The steering servo and its encoder stand on small plates above a milled base plate, and their pinions mesh with a large ring gear. Posts carry these plates and must set them accurately, or the mesh goes wrong.

Datum is the base plate's top face. The upper plate's underside is 75 above it. Both plates have a 16 mm bore, 3.5 deep, on the post's axis. An M10 screw comes down through the upper plate and the post into a thread in the base. The gear's rim passes 22 mm from the post's axis.

Two of the posts also end the steering's travel: an arm strikes them from the side, 61 to 71 above the base, with 1.7 kN. Above those two, the upper plate's bore is 17. The encoder's plate stands on two posts 158 mm apart, one of them an end stop, and its pinion's axis is 92 mm from the other. Use the same post in all five places, which makes 750 a year. It is dry in there, with some grease.

A post that locates by its screw would float in the clearance hole, so each end gets a spigot: 15.95 mm in the 16 mm bore, and 3 long. That leaves 0.5 mm under the spigot, so the shoulders seat and set the height of 75.

The post alone can't hold the encoder's plate true, as only one of that plate's two posts fits it closely. In a 17 mm bore over the end-stop post the spigot has (17 - 15.95) / 2 = 0.525 mm of play, so the plate can swing and shift its pinion by 0.525 x 92 / 158 = 0.3 mm, almost straight toward the gear or away from it. The plate's designer is therefore asked to make that bore a slot 16 wide, 17 long and 3.5 deep, lengthwise in line with the arm's blow. Across the slot the spigot has only (16 - 15.95) / 2 = 0.025 mm. The slot lies 34 degrees off square to the swing, so the swing then shifts the pinion by 0.025 / cos 34° x 92 / 158 = 0.02 mm. Along the slot the spigot keeps its 0.525 mm, so a blow that bends the post still doesn't push the plate. The same post fits the slot.

It is round throughout, hence turned and drilled from free-cutting bar, then zinc plated. Both ends are alike, and it can't be fitted upside down. The bore is 11, clear for the M10 screw.

The diameter is 30. That gives broad shoulders and keeps 7 mm from the gear's rim. If the upper plate gave no help, a blow of 1.7 kN at 66 mm would bend the foot at 112 N m / 2,600 mm3 = 43 MPa, so the end-stop posts need nothing extra.

The model, in FreeCAD:

```python
"""Post. The two beside the gear are also the steering's end stops."""

import FreeCAD as App
import Part
from FreeCAD import Vector

CLEAR = {3: 3.4, 4: 4.5, 5: 5.5, 6: 6.6, 8: 9, 10: 11, 12: 13.5, 16: 17.5}  # ISO 273, medium
POST = 30
POST_HEIGHT = 75
POST_SEAT, POST_SEAT_DEPTH = 16, 3.5


def outline(points):
    return Part.Face(Part.makePolygon([Vector(*p) for p in [*points, points[0]]]))


def turned(profile):
    """Revolves (diameter, height) points about the Z axis."""
    return outline([(d / 2, 0, z) for d, z in profile]).revolve(Vector(0, 0, 0), Vector(0, 0, 1), 360)


def post_profile():
    spigot, length = POST_SEAT - 0.05, POST_SEAT_DEPTH - 0.5
    end = [(CLEAR[10], -length), (spigot - 1, -length), (spigot, 0.5 - length), (spigot, 0), (POST - 1, 0), (POST, 0.5)]
    return [*end, *((d, POST_HEIGHT - z) for d, z in reversed(end))]


post = turned(post_profile())

result = post
Part.show(result)
```
